- Pulls a swinging latch plate down onto a pawl's cam in a winch ratchet, so that the pawl snaps into place.
- Datum: a 3.2 mm hole through a 3.04 mm steel wall, and that wall's inner face. This is the fixed anchor. From 0.8 mm above the hole's middle downward, the wall curves in to the floor, with an outside radius of 6 mm.
- The moving anchor is a bar on the plate, lying flat, 1.9 mm thick and 2.8 mm wide, with a slot 2 mm wide between it and the wall. The bar's top sits 16 mm above the hole's middle and 1.8 mm forward of it, and the bar's middle is 5 mm in from the wall.
- The plate lifts the bar by about 4 mm as the cam's crest passes.
- A slot in the floor takes an M10 trailer bolt, with its head or nut on top. The bolt's middle may lie 11.5 to 18.5 mm in from the wall, 5 mm behind the hole.
- Pull: at least 6 N at rest, and no more than 20 N at the crest, to keep the thumb lever light.
- It moves with every click of the ratchet, in salt water.
- 60,000 a year.

An extension spring joins the two anchors directly. It is wound from 0.9 mm spring-hard 304 stainless wire, since plating would wear off at the hook.

With six coils of 8 mm outside diameter, the rate is 70,000 × 0.9⁴ / (8 × 7.1³ × 6) = 2.7 N/mm. Fitted 2.4 mm longer than free, it pulls 6.4 N, and 4 mm more brings it to 17 N. The coils then see about 500 MPa in shear, with their curvature counted. The hook and the leg are bent, at up to about 1,000 MPa, which spring-hard wire with a strength of some 1,700 MPa bears.

The upper end is a round hook that passes through the slot and lies on the bar. The lower end is a straight leg. It goes out through the wall's hole and is bent down outside once it is through, so no screw or clip is needed. As fitted, the spring measures 16 mm from hook to leg, and its coils run 0.2 mm off the wall.

Where the brief places the slot, the trailer bolt doesn't clear the spring. At the slot's outer end the bolt's middle is 8.8 mm from the spring's, but the coils' 4 mm and half the head's 16 mm need 12 mm, so the head runs 3 mm into the coils. Coils that pass between the head's corners and the wall could be only 3.6 mm across, and their hook, in 0.6 mm wire, would be bent at some 1,500 MPa. So the spring keeps its size, and the frame's designer is asked to move the slot 7 mm further back, to 12 mm behind the hole, and its twin at the other wall with it. The bolt's middle then stays 14 mm from the spring's, where even the head's corners need only 13 mm, and the slot keeps its whole run. The bolt pattern on the trailer changes by the same 7 mm, so the lead engineer has to agree to the move. Until the slot is moved, the clash stands.

The model, in FreeCAD:

```python
"""Pawl spring. It hangs by its hook on the latch plate's tab; its leg goes out through the wall, and is turned down there.

Drawn as fitted. The origin is the middle of the wire at the hook's top; z runs down the spring, and -x out through the wall.
"""

import FreeCAD as App
import Part
from FreeCAD import Vector

SPRING_D, SPRING_WIRE, SPRING_COILS, SPRING_PITCH, SPRING_LEG, SPRING_TAIL = 8, 0.9, 6, 1.4, 7.2, 5.5  # 6.4 N with a tooth seated, 17 N over the cam's crests
SPRING_R = (SPRING_D - SPRING_WIRE) / 2
SPRING_L = 2 * SPRING_R + (SPRING_COILS + 0.4) * SPRING_PITCH  # from the top of its hook to its leg


def tangent_arc(start, tangent, end):
    chord = end - start
    length = chord.Length
    along = chord * (1 / length)
    middle = start + (tangent + along) * (length / (2 * (1 + tangent.dot(along))))
    return Part.Arc(start, middle, end).toShape()


def bent_wire(path, diameter):
    edge = path.Edges[0]
    start = edge.valueAt(edge.FirstParameter)
    normal = edge.tangentAt(edge.FirstParameter)
    profile = Part.Wire(Part.Circle(start, normal, diameter / 2).toShape())
    return path.makePipeShell([profile], True, True, 0)


r = SPRING_R
hook = Part.Arc(Vector(r, 0, r), Vector(0, 0, 0), Vector(0, 0, 2 * r)).toShape()
coil = (
    Part.makeHelix(SPRING_PITCH, (SPRING_COILS - 0.5) * SPRING_PITCH, r)
    .rotated(Vector(0, 0, 0), Vector(0, 0, 1), 90)
    .translated(Vector(0, 0, 2 * r + SPRING_PITCH / 4))
    .Edges[0]
)
hook_end = hook.valueAt(hook.LastParameter)
coil_start = coil.valueAt(coil.FirstParameter)
coil_end = coil.valueAt(coil.LastParameter)

bend = 2 * SPRING_WIRE
leg_start = Vector(0, 0, SPRING_L)
bend_start = Vector(-SPRING_LEG + bend, 0, SPRING_L)
bend_end = Vector(-SPRING_LEG, 0, SPRING_L + bend)
leg_end = Vector(-SPRING_LEG, 0, SPRING_L + SPRING_TAIL)
leg = [
    Part.LineSegment(leg_start, bend_start).toShape(),
    tangent_arc(bend_start, Vector(-1, 0, 0), bend_end),
    Part.LineSegment(bend_end, leg_end).toShape(),
]

wire = Part.Wire(
    [
        hook,
        tangent_arc(hook_end, hook.tangentAt(hook.LastParameter), coil_start),
        coil,
        tangent_arc(coil_end, coil.tangentAt(coil.LastParameter), leg_start),
        *leg,
    ]
)

result = bent_wire(wire, SPRING_WIRE)
Part.show(result)
```
